- Water outlet of an induction heater's output head. It leads the cooling water through the rear panel, from a hose inside to the customer's drain hose.
- Datum: the panel's outer face. The panel is 1.2 mm thick with a 14.5 hole. Behind it come a washer of 2.5 and a lock nut M14 x 1.5, 4 thick.
- Both hoses have 8 mm bore. The inner one is held by an ear clip and starts to bend 30 mm inside the datum.
- Water: up to 5 bar. The remaining circuit is copper and brass.
- This is the last fitting in the stream, and a pressure switch upstream must see pressure while water runs. So the outlet has to hold back at least 0.5 bar at 4.9 L/min.
- Whatever throttles the water must be cleanable with the head shut.
- 1,000 a year.

The throttling is done by a 3 mm throat, about 4.5 mm long, in the tip of the outer tail. Pull off the drain hose and it can be cleaned. At 4.9 L/min the water runs at 82 cm³/s / 7.07 mm² = 11.6 m/s, which takes ½ x 1,000 x 11.6² = 0.67 bar. The bore behind it is 6 mm.

The part is turned from 19 mm hexagon bar in brass, which suits a copper and brass circuit. The hexagon bears on the panel outside. The nut lies 3.7 to 7.7 mm behind the panel's outer face, and the full thread runs from 3.5 to 8.9, so the nut never sits on the thread relief.

Each tail is 18 mm long and 8.2 mm across, so it stretches the hose all along. Two ridges of 8.8 mm, steep toward the root, resist the 0.5 N/mm² x 53 mm² = 26 N with which 5 bar pushes the hose off. The inner tail ends 28 mm inside, before the hose bends.

The model, in FreeCAD:

```python
"""Bulkhead barb. M14 x 1.5 through the panel, a hose tail at each end. The throat in its outer tip, where it can be cleaned, holds the water's pressure up:
at 2 bar the machine takes 4 litres a minute."""

import math
import FreeCAD as App
import Part
from FreeCAD import Vector

DRILL_POINT = 140
ORIFICE = 3
BARB_L = 18
BARB_HEX_H = 6
FITTING_AF = 19
FITTING_BORE = 6
UNION_THREAD = 14
BULKHEAD_L = 10
BULKHEAD_SPIGOT = 1
THROAT_L = 5
BARB_D, BARB_RIDGES, BARB_RISE, BARB_LAND = 8.2, (9, 14), 0.3, 1.6  # the tail stretches the hose all along
UNDERCUT_W, UNDERCUT_DEPTH = 2.5, 1.1  # thread relief; the lead-in chamfer is as deep


def turned(profile):
    """A revolve of (radius, z) corners about z."""
    points = [Vector(r, 0, z) for r, z in profile]
    face = Part.Face(Part.makePolygon(points + points[:1]))
    return face.revolve(Vector(0, 0, 0), Vector(0, 0, 1), 360)


def hex_chamfer(af, z, way):
    """The 30 degree chamfer on a hexagon's face at z, from its flats out to its corners; the metal lies along way."""
    flat, corner = af / 2 - 0.05, af / math.sqrt(3) + 0.05
    return [(flat, z), (corner, z + way * (corner - flat) * math.tan(math.radians(30)))]


def hexagon(af, z0, z1):
    radius = af / math.sqrt(3)
    angles = [math.radians(60 * i) for i in range(6)]
    points = [Vector(radius * math.cos(a), radius * math.sin(a), z0) for a in angles]
    nut = Part.Face(Part.makePolygon(points + points[:1])).extrude(Vector(0, 0, z1 - z0))
    return nut.common(turned([(0, z0), *hex_chamfer(af, z0, 1), *reversed(hex_chamfer(af, z1, -1)), (0, z1)]))


def point_length(d):
    return d / 2 / math.tan(math.radians(DRILL_POINT / 2))


def drilled(d, depth, z):
    """A blind hole, up from its mouth at z, that ends in the drill's point."""
    return turned([(0, z), (d / 2, z), (d / 2, z + depth), (0, z + depth + point_length(d))])


def barb_profile(z, way=1):
    """The outside of a hose tail for bore 8, from its tip to its root at z."""
    r, (first, second) = BARB_D / 2, BARB_RIDGES
    steps = [(r - 0.2, BARB_L), (r + BARB_RISE, second + 0.4), (r + BARB_RISE, second), (r, second), (r, second - BARB_LAND),
             (r + BARB_RISE, first + 0.4), (r + BARB_RISE, first), (r, first), (r, 0)]
    return [(radius, z + way * along) for radius, along in steps]


def stud_profile(d, tip, root):
    """The outside of a male thread, from its lead-in to the end of its relief."""
    r, core, way = d / 2, d / 2 - UNDERCUT_DEPTH, math.copysign(1, root - tip)
    return [(core, tip), (r, tip + way * UNDERCUT_DEPTH), (r, root - way * UNDERCUT_W), (core, root - way * UNDERCUT_W), (core, root)]


def spigot(profile):
    """A revolve of all that lies between a profile and the axis."""
    return turned([(0, profile[0][1]), *profile, (0, profile[-1][1])])


HOSE_TAIL = barb_profile(BARB_HEX_H)
BULKHEAD_STUD = [*barb_profile(-BULKHEAD_L, -1), *stud_profile(UNION_THREAD, -BULKHEAD_L, -BULKHEAD_SPIGOT), (UNION_THREAD / 2, -BULKHEAD_SPIGOT), (UNION_THREAD / 2, 0)]

barb = hexagon(FITTING_AF, 0, BARB_HEX_H)
barb = barb.fuse(spigot(BULKHEAD_STUD))
barb = barb.fuse(spigot(HOSE_TAIL)).removeSplitter()
barb = barb.cut(drilled(FITTING_BORE, BULKHEAD_L + BARB_HEX_H + 2 * BARB_L - THROAT_L, -BULKHEAD_L - BARB_L))
barb = barb.cut(Part.makeCylinder(ORIFICE / 2, BARB_HEX_H + BARB_L))

result = barb.removeSplitter()
Part.show(result)
```
